The upper end of a robot's swivel motor stands out of the turret's deck, with cables beside it. This part covers them. Datum: on the deck, 4 mm ahead of the centre of the screw pattern; x forward, y left.

- M4 threads, 8 mm deep, at x −72, −4 and 64, y ±75.
- Deck opening: x −80 to 88, y −66 to 70. The flat round it ends near x −92 and at x 94, y −79 and 80; behind and at the sides the deck's edges are rounded.
- Motor: 80 mm across, centre (−27.5, 22), 64 mm high.
- Cables: up to 65 mm high, near x 36, y 0.
- The shoulder barrel begins at x 110.
- IP54; it must take knocks in a workshop.
- Dealers take it off for service.
- 300 a year.

The cover needs a depth of some 80 mm, a stiff rim for sealing, and walls that survive a knock. Deep-drawing that depth asks for press tools that 300 a year don't repay. A sand casting in A356 needs only a simple pattern, and one face to mill.

The flange is 184 × 164 mm. It rests on at least 10 mm of flat at the two sides of the opening, on 7 to 8 mm behind it, where the cup's inside reaches 4 mm past the opening, and on 4 mm at the front, where the deck's flat ends. Its long edges stand 2 to 3 mm past the flat, over the deck's rounded edges. Its face is milled and set in liquid gasket. Spot faces leave 4 mm of metal under the six screw heads.

The cup is 84 mm high with a 4 mm wall. That puts the ceiling at 80 mm, 16 mm over the motor and 15 mm over the cables. The sides have 2° of draft, and still clear the motor's top edge by 1.7 mm at the tightest side. The top edge is rounded to 16 mm, so the hood has no sharp corner at hand height.

CAD program (FreeCAD, mm):

```python
"""Turret hood."""

import FreeCAD as App
import Part
from FreeCAD import Vector
from math import cos, radians, sin, tan

CLEARANCE = {4: 4.5}
CAP_HEAD = {4: 7}

HOOD_SCREWS = [(x, y) for x in (-72, -4, 64) for y in (-75, 75)]
COVER_WALL, COVER_FLANGE_T, COVER_STOCK = 4, 4, 2

FLANGE = (-92, 92, -82, 82, 14)  # x0, x1, y0, y1, corner radius
CUP = (-88, 90, -70, 70, 22)
HEIGHT, DRAFT, EDGE, SCREW = 84, 2, 16, 4


def inset(outline, by):
    x0, x1, y0, y1, r = outline
    return x0 + by, x1 - by, y0 + by, y1 - by, r - by


def rounded(outline, z):
    """The wire of a rounded rectangle at height z."""
    x0, x1, y0, y1, r = outline
    centres = [(x1 - r, y1 - r), (x0 + r, y1 - r), (x0 + r, y0 + r), (x1 - r, y0 + r)]
    arcs = []
    for k, (x, y) in enumerate(centres):
        angles = [radians(90 * k + a) for a in (0, 45, 90)]
        arcs.append([Vector(x + r * cos(a), y + r * sin(a), z) for a in angles])
    edges = []
    for k, arc in enumerate(arcs):
        edges.append(Part.LineSegment(arcs[k - 1][2], arc[0]).toShape())
        edges.append(Part.Arc(*arc).toShape())
    return Part.Wire(edges)


def mound(outline, z, height, edge, draft):
    """A drafted extrusion with a rounded top edge: what one half of a mould forms."""
    top = z + height
    narrowed = inset(outline, height * tan(radians(draft)))
    body = Part.makeLoft([rounded(outline, z), rounded(narrowed, top)], True, True)
    return body.makeFillet(edge, [e for e in body.Edges if e.CenterOfMass.z > top - 0.01])


def cover_outside():
    flange_top = COVER_FLANGE_T + 1.5
    flange = mound(FLANGE, -COVER_STOCK, COVER_STOCK + flange_top, 2, DRAFT)
    cup = mound(CUP, -COVER_STOCK, COVER_STOCK + HEIGHT, EDGE, DRAFT)
    casting = flange.fuse(cup).removeSplitter()
    # The cup meets the flange along the inner wire of the flange's flat top
    flat = [f for f in casting.Faces if abs(f.CenterOfMass.z - flange_top) < 0.001][0]
    corner = min(flat.Wires, key=lambda w: w.Length)
    return casting.makeFillet(2, corner.Edges)


def cover_room():
    return mound(inset(CUP, COVER_WALL), -COVER_STOCK, COVER_STOCK + HEIGHT - COVER_WALL,
                 max(EDGE - COVER_WALL, 3), DRAFT)


def cover_cuts():
    x0, x1, y0, y1, r = FLANGE
    depth = COVER_STOCK + 1
    cuts = [Part.makeBox(x1 - x0 + 6, y1 - y0 + 6, depth, Vector(x0 - 3, y0 - 3, -depth))]
    for x, y in HOOD_SCREWS:
        cuts.append(Part.makeCylinder((CAP_HEAD[SCREW] + 1.5) / 2, 4, Vector(x, y, COVER_FLANGE_T)))
        # The drill starts below the finished face
        cuts.append(Part.makeCylinder(CLEARANCE[SCREW] / 2, COVER_FLANGE_T + 2, Vector(x, y, -1)))
    return cuts


part = cover_outside().cut(cover_room())
for tool in cover_cuts():
    part = part.cut(tool)

result = part.removeSplitter()
Part.show(result)
```
